The blue lid of our pool robot needs a pale accent on its left shoulder, something long and smooth that points along the robot. In mm, x is measured from the middle plane, y rearward and z up. The shoulder's crest runs near x 111 at z 262, 256, 248 and 239 for y 49, −18, −78 and −123. Inward the lid is nearly level, but inside x 108 it is a panel sunk 1.3 mm; outward it falls about 17 mm by x 137. Two round wells in the lid, 6.6 mm wide at x 115, have their floors at z 251 (y −22) and z 244 (y −82), each 2.5 mm thick with a 3.2 mm hole, reached from inside the lid. Nothing may show from outside that holds it on. It carries no load but gets sun, chlorine and the odd knock. Stay below z 283, the lid's top. 40,000 a year.

I draw a teardrop about 145 mm long, from y 26 to y −120, widest toward the front and standing some 12 mm above the shoulder. ASA keeps its pale colour in the sun and moulds well, so it needs no paint.

A solid lump that thick would sink as it cools, so the trim is a shell. Its wall is about 2.4 mm at the flanks and 2.2 mm at the crown. For that the hollow is set down 2.2 mm but keeps its full height: made 2.2 mm less high as well, it would leave 4.2 mm at the crown, which would sink where it shows. Its underside follows the shoulder with 0.15 mm of clearance. The inner rim reaches in to about x 101, and at the shoulder's level it would hang 1.45 mm above the sunk panel. So inside x 107.5, just clear of the panel's edge, it comes down 1.3 mm and has 0.15 mm there too. Two bosses, 5.8 mm at their ends, reach down into the wells and stand on their floors. They locate the trim and take 2.9 mm screws from inside the lid, so the outside stays clean. The pilots are 12.5 mm deep at y −22 and 11.5 mm at y −82, which leaves 2 to 3 mm over them; at 10 mm there would be 4 to 5 mm of solid, and that would sink too.

Where the curved flank runs out on the falling side of the shoulder it would end in a feather edge, which fills badly and chips. I cut that rim back to a nearly upright land. A shallow plaque, sunk into the outer flank, breaks up the surface.

CAD program (FreeCAD, mm):

```python
"""Left trim."""

import math
import FreeCAD as App
import Part
from FreeCAD import Vector


def tan(angle):
    return math.tan(math.radians(angle))


DRAFT = 0.75
SMALL_PILOT = 2.3
SMALL_BOSS = 6
DOME = [
    (215, 266, (40, 264), (76, 260), (106, 253), (122, 243), (128, 220), (131, 150)),
    (170, 276, (40, 275), (76, 271), (108, 264), (124, 253), (131, 225), (136, 150)),
    (115, 276, (40, 275), (76, 272), (109, 266), (131, 254), (141, 225), (146, 150)),
    (50, 270, (40, 269), (76, 267), (113, 265), (137, 250), (149, 218), (153, 150)),
    (-20, 260, (40, 259), (76, 257), (114, 259), (139, 242), (152, 208), (156, 150)),
    (-80, 249, (40, 248), (76, 246), (114, 253), (140, 233), (153, 198), (158, 150)),
    (-125, 236, (40, 236), (76, 232), (115, 246), (139, 226), (153, 192), (158, 150)),
    (-160, 209, (40, 208), (78, 202), (115, 232), (137, 215), (152, 186), (156, 148)),
    (-190, 176, (40, 176), (80, 176), (112, 221), (133, 203), (145, 178), (150, 142)),
    (-208, 151, (40, 151), (80, 153), (108, 206), (124, 192), (133, 168), (141, 132)),
    (-217, 122, (40, 122), (78, 124), (103, 150), (115, 147), (122, 136), (129, 118)),
]
TRIM_X = 115
TRIM = [(26, 261, 3, 3), (17, 259, 7, 9), (-10, 255, 10, 13), (-45, 249, 14, 18), (-78, 243, 18, 19), (-102, 240, 12, 12), (-120, 237, 3, 3)]  # y, z, half width, height
PANEL_DEPTH, PANEL_X = 1.3, 107.5  # the lid's sunk panel, and how far out the inner rim comes down into it
TRIM_WALL, TRIM_SCREWS = 2.2, [(-22, 251), (-82, 244)]  # y and seat height of its bosses
TRIM_PILOTS = (12.5, 11.5)  # depths of their pilots, which leave about one wall over them
TRIM_LAND = [(113.7, -121), (119.7, -110), (124.9, -98), (128.5, -86), (129.8, -74), (128.9, -58), (126.6, -38), (124.2, -14), (122.5, 10), (121, 30)]  # plan of the land that takes the feather edge off its outer rim
PLAQUE = [(121, -22), (134, -26), (138, -82), (124, -72)]  # sunk field on the trim's flank


def post(d, z0, z1, draft=DRAFT, at=(0, 0)):
    """A round post, d across at z0, that narrows toward z1 (or widens, if the draft is negative)."""
    return Part.makeCone(d / 2, d / 2 - abs(z1 - z0) * tan(draft), z1 - z0, Vector(*at, z0))


def pilot(d, mouth, floor, at=(0, 0)):
    """The cored hole of a thread-forming screw, d across halfway down."""
    return post(d + abs(floor - mouth) * tan(0.6), mouth, floor, 0.6, at)


def outline(points, radius, z, by=0.0):
    """A closed wire at height z through points u, v, with rounded corners, grown by a distance."""
    corners = [Vector(u, v, z) for u, v in points]
    arcs = []
    for k, p in enumerate(corners):
        back = (corners[k - 1] - p).normalize()
        ahead = (corners[(k + 1) % len(corners)] - p).normalize()
        half = back.getAngle(ahead) / 2
        inward = (back + ahead).normalize()
        centre = p + inward * (radius / math.sin(half))
        reach = radius / math.tan(half)
        on_arc = (p + back * reach, centre - inward * radius, p + ahead * reach)
        arcs.append([centre + (q - centre) * ((radius + by) / radius) for q in on_arc])
    edges = []
    for k, arc in enumerate(arcs):
        edges.append(Part.Arc(*arc).toShape())
        edges.append(Part.LineSegment(arc[2], arcs[(k + 1) % len(arcs)][0]).toShape())
    return Part.Wire(edges)


def across(points):
    """A half outline, completed on the other side of u = 0."""
    return [*points, *[(-p[0], *p[1:]) for p in reversed(points) if p[0]]]


def fair(points, u):
    """The point at u (0 at the first control point, 1 at the second, ...) on a cubic B-spline."""
    p = [points[0] * 2 - points[1], *points, points[-1] * 2 - points[-2]]
    k = min(max(int(u), 0), len(points) - 2)
    t = u - k
    return (p[k] * (1 - t) ** 3 + p[k + 1] * (3 * t**3 - 6 * t * t + 4) + p[k + 2] * (3 * (t + t * t - t**3) + 1) + p[k + 3] * t**3) / 6


def sculpted(net, inset=0.0, sections=24):
    """A smooth solid lofted over a control net, its face set in by inset; a straight line closes each section."""
    columns = list(zip(*[[Vector(*p) for p in row] for row in net]))
    marks = [k / 20 for k in range(20 * len(net) - 19)]
    run = [0.0]
    for a, b in zip(marks, marks[1:]):
        run.append(run[-1] + sum((fair(c, b) - fair(c, a)).Length for c in columns))
    spots = [k / 2 for k in range(2 * len(columns) - 1)]
    rings = []
    for k in range(sections + 1):
        s = run[-1] * k / sections
        i = min(sum(r <= s for r in run), len(run) - 1)
        u = marks[i - 1] + (s - run[i - 1]) / (run[i] - run[i - 1]) / 20
        row = [fair(c, u) for c in columns]
        ahead = [fair(c, u + 0.01) for c in columns]
        ring = []
        for v in spots:
            p = fair(row, v)
            normal = (fair(ahead, v) - p).cross(fair(row, v + 0.01) - p).normalize()
            ring.append((p, normal))
        rings.append(ring)
    half = len(spots) // 2
    middle = rings[sections // 2]
    way = math.copysign(1, middle[half][1].dot(middle[0][0] + middle[-1][0] - middle[half][0] * 2))
    wires = []
    for k, ring in enumerate(rings):
        points = [p + normal * (way * inset) for p, normal in ring]
        if k in (0, sections):
            first = ring[0][0]
            end = (ring[-1][0] - first).cross(ring[half][0] - first).normalize()
            points = [p - end * end.dot(p - first) for p in points]
        curve = Part.BSplineCurve()
        curve.interpolate(Points=points, Parameters=spots)
        wires.append(Part.Wire([curve.toShape(), Part.LineSegment(points[-1], points[0]).toShape()]))
    return Part.makeLoft(wires, True, False, False, 8)


def lid_net(rows):
    return [[(x, y, z) for x, z in across([*reversed(points), (0, top)])] for y, top, *points in rows]


def dome(t=0.0):
    return sculpted(lid_net(DOME), t)


def pod(t=0.0, less=0.0):
    """The left teardrop trim as one solid, raised by t; with less, a smaller one inside it."""
    rows = [(y - less * (k == 0) * 2 + less * (k == len(TRIM) - 1) * 3, z, max(w - less, 1), h) for k, (y, z, w, h) in enumerate(TRIM)]  # it is set down by less, so it keeps its height
    shape = ((-1.12, 0, -24), (-1, 0, -4), (-0.6, 1, 0), (0.45, 0.9, 0), (1, 0, -4), (1.12, 0, -24))
    return sculpted([[(TRIM_X + u * w, y - (y - TRIM[3][0]) * (v * h + dz) / 1200, z + v * h + dz - less + t) for u, v, dz in shape] for y, z, w, h in rows], sections=14)


def make_left_trim():
    room = pod(less=TRIM_WALL)
    for y, seat in TRIM_SCREWS:
        room = room.cut(post(SMALL_BOSS - 0.2, seat - 1, 290, -DRAFT, (TRIM_X, y)))

    land = [Vector(x, y, 238) for x, y in TRIM_LAND]
    curve = Part.BSplineCurve()
    curve.interpolate(land)
    sides = Part.makePolygon([land[-1], Vector(TRIM_X + 25, land[-1].y, 238), Vector(TRIM_X + 25, land[0].y, 238), land[0]])
    beside_land = Part.Face(Part.Wire([curve.toShape(), *sides.Edges]))

    over_panel = Part.makeBox(PANEL_X - 90, 170, 100, Vector(90, -130, 200)).cut(dome(PANEL_DEPTH - 0.15))  # room for the inner rim
    lid = dome(-0.15).cut(over_panel)
    for y, seat in TRIM_SCREWS:
        lid = lid.cut(Part.makeCylinder((SMALL_BOSS + 1) / 2, 290 - seat, Vector(TRIM_X, y, seat)))

    plaque = Part.makeLoft([outline(PLAQUE, 3, 243), outline(PLAQUE, 3, 270, (270 - 243) * tan(1))], True, True)

    trim = pod()
    trim = trim.cut(plaque.cut(pod(-0.6)))
    trim = trim.cut(room)
    trim = trim.cut(lid)
    for (y, seat), depth in zip(TRIM_SCREWS, TRIM_PILOTS):
        trim = trim.cut(pilot(SMALL_PILOT, seat, seat + depth, (TRIM_X, y)))
    return trim.cut(beside_land.extrude(Vector(-tan(DRAFT), 0, 1) * 30))


result = make_left_trim()
Part.show(result)
```
